This conductor takes a breaker pole's current from its upper contact to a flat copper bar beside it.

Origin at the centre of the contact's shoulder; z up, x to the right, y to the rear.
- Contact: a shoulder 34 mm across at z = 0, with an M27 × 1.5 stud standing up from it. A lock nut, 32 across flats, goes on the stud.
- Bar: upright, 26 wide, its front face at y = -4, with a hole for one M8 bolt at x = -40, z = 45.
- A moving crossbar comes down to z = 57, within 15 mm of the axis in x.
- The next pole, with the same conductor, is 80 mm behind. Leave at least 30 mm of gas between them.
- 200 A continuous, 20 kA for 1 s.
- Dry insulating gas at 24 kV.
- 3,600 a year.

The two joint faces stand at right angles, so one bent strap does the job without a further joint. I take 8 mm copper ETP, laser-cut and bent once. At 3,600 a year a blanking die isn't worth it.

The flat part has a 27.5 mm hole for the stud and is clamped between shoulder and nut. It spans 48 mm from front to rear, which leaves 80 - 48 = 32 mm to the next pole. Its outer corners are well rounded.

A tab 24 mm wide turns up at x = -28 to -52, clear of nut and crossbar. Its rear face lies at y = -4, flat on the bar, with a 9 mm hole for the bolt. The inside bend radius is 10 mm, more than the thickness, so the copper doesn't crack.

The narrowest section, where the flat part runs out to the tab, is 18 × 8 = 144 mm²: 1.4 A/mm² in service and 139 A/mm² for the one second of a fault. The edges are tumbled round against discharges, and the contact faces are silvered.

The model, in CadQuery:

```python
"""Slider pad, drawn upside down: a half turn about the y axis brings it to the brief's position."""

import cadquery as cq

CLEAR = {3: 3.2, 4: 4.5, 5: 5.5, 6: 6.6, 8: 9}
CONTACT_T = 8
BUSBAR_Z = 385
CHAMBER_Z = 430
PAD_T = 8
SLIDER_OFF = -40
SLIDER_THREAD = 27

off = -SLIDER_OFF
stud = SLIDER_THREAD

drop, lap, radius, r = BUSBAR_Z - CHAMBER_Z, -CONTACT_T / 2, 10, off - 20
x0, x1, root = off - 12, off + 12, lap + radius + 4

# Plate: each corner is x, y and its own radius
corners = [
    (-20, -20, 16),
    (r, -20, 12),
    (r, root, 3),
    (x1, root, 0),
    (x1, root + 18, 8),
    (-20, root + 18, 24),
]
plate = cq.Workplane("XY").polyline([c[:2] for c in corners]).close().extrude(-PAD_T)
for x, y, corner_r in corners:
    if corner_r:
        plate = plate.edges(cq.selectors.NearestToPointSelector((x, y, -PAD_T / 2))).fillet(corner_r)

# Bent tab, drawn in (y, z)
tab = (
    cq.Workplane("YZ", origin=(x0, 0, 0))
    .polyline([
        (root, 0),
        (lap - PAD_T, 0),
        (lap - PAD_T, drop - 14),
        (lap, drop - 14),
        (lap, -PAD_T),
        (root, -PAD_T),
    ])
    .close()
    .extrude(x1 - x0)
    .edges(cq.selectors.NearestToPointSelector((off, lap - PAD_T, 0)))
    .fillet(radius + PAD_T)
    .edges(cq.selectors.NearestToPointSelector((off, lap, -PAD_T)))
    .fillet(radius)
    .edges("|Y")
    .edges("<Z")
    .fillet(8)
)

stud_hole = cq.Workplane("XY").circle((stud + 0.5) / 2).extrude(-PAD_T)
busbar_hole = (
    cq.Workplane("XZ", origin=(0, lap, 0))
    .moveTo(off, drop)
    .circle(CLEAR[8] / 2)
    .extrude(PAD_T)
)

result = plate.union(tab).cut(stud_hole).cut(busbar_hole)
```
